- It holds the battery upright in the hull of a bait boat that is carried, set down hard and sometimes tipped on its side.
- The pack: 38 x 75 mm, 68 high, corners rounded to 9.3 mm and bottom edges to 1.5 mm, 0.39 kg. The user lifts it straight up through a hatch opening of 66 x 87 mm.
- A hook-and-loop strap, 20 mm wide and 1.5 thick, goes round pack and holder. Its ends must stay upright and in reach while the pack is out.
- Four posts in the hull, 26 mm to each side of the middle and 24 mm ahead and aft, take 2.9 mm screws. There is 5.8 mm of free height under their tops.
- Some damp. 20,000 a year.

The strap stops the pack from leaving; the cradle only has to stop it from leaning. So I make an open box 48 mm high, about two thirds of the pack, and leave the top free to grip. Inside, it clears the pack by 0.3 mm all round at the floor and widens upward, which guides the pack in and lets the mould draw. The wall is 2.2 mm at the foot and about 1.3 mm at the top.

At the middle of each long side the wall bulges out 1.8 mm into a channel 22 mm wide. The strap is threaded down one channel, through a slot in the floor, under it and up the other side. The channels hold its ends upright when the pack is out.

Two cross straps at the foot carry the screw holes outside the box, so a screwdriver reaches them from above. The corner where they meet the wall is rounded by 1.1 mm, since a knock pries there. ABS matches the hull, and no slides are needed.

The part in build123d (millimetres):

```python
"""Battery cradle."""

from build123d import *

WALL = 2.2
COVE = WALL / 2
SIDES = (1, -1)  # port, starboard
TAP_CLEAR = 3.3
PIN_DRAFT = 0.55  # degrees, of the box's walls, inside and out
PACK_W = 38
PACK_L = 75
STRAP_W = 20
STRAP_T = 1.5
CRADLE_H = 48
CRADLE_WALL = 2.2
CRADLE_RAMP = 3
CRADLE_SCREWS = [(side * 26, end * 24) for side in SIDES for end in SIDES]


def round_foot(solid, radius):
    """Rounds the edges of a solid's lowest face."""
    return solid.fillet(radius, solid.faces().sort_by(Axis.Z)[0].edges())


def cradle_outline(grow):
    """The room for the pack, with a channel at each side that holds the strap's ends upright."""
    side, channel, half = PACK_W / 2 + 0.3 + grow, PACK_W / 2 + STRAP_T + 0.6 + grow, STRAP_W / 2 + 1 + 0.3 * grow
    with BuildSketch() as outline:
        RectangleRounded(2 * side, PACK_L + 0.6 + 2 * grow, 8 + grow)
        ramps = [(side, -half - CRADLE_RAMP), (channel, -half), (channel, half), (side, half + CRADLE_RAMP)]
        Polygon(*ramps, *[(-x, -y) for x, y in ramps], align=None)
        fillet(outline.vertices().filter_by_position(Axis.Y, -half - CRADLE_RAMP - 1, half + CRADLE_RAMP + 1), 3)
    return outline.sketch


with BuildPart() as cradle:
    extrude(cradle_outline(CRADLE_WALL), CRADLE_H, taper=PIN_DRAFT)
    with BuildSketch():
        with Locations(*[(0, y) for _, y in CRADLE_SCREWS[:2]]):
            SlotCenterToCenter(2 * CRADLE_SCREWS[0][0], 8)
        with Locations(*CRADLE_SCREWS):
            Circle(TAP_CLEAR / 2, mode=Mode.SUBTRACT)
    extrude(amount=CRADLE_WALL)
    fillet(cradle.edges(Select.NEW).filter_by(Axis.Y).group_by(Axis.Z)[-1], COVE)
    with BuildSketch(Plane.XY.offset(CRADLE_WALL)):
        add(cradle_outline(0))
    room = extrude(amount=CRADLE_H, taper=-PIN_DRAFT, mode=Mode.PRIVATE)
    add(round_foot(room.solid(), COVE), mode=Mode.SUBTRACT)
    with BuildSketch():  # the strap is threaded through the floor
        with Locations(*[(side * (PACK_W / 2 + 0.9), 0) for side in SIDES]):
            Rectangle(STRAP_T + 0.4, STRAP_W + 1)
    extrude(amount=CRADLE_WALL + COVE, mode=Mode.SUBTRACT)

result = cradle.part
```
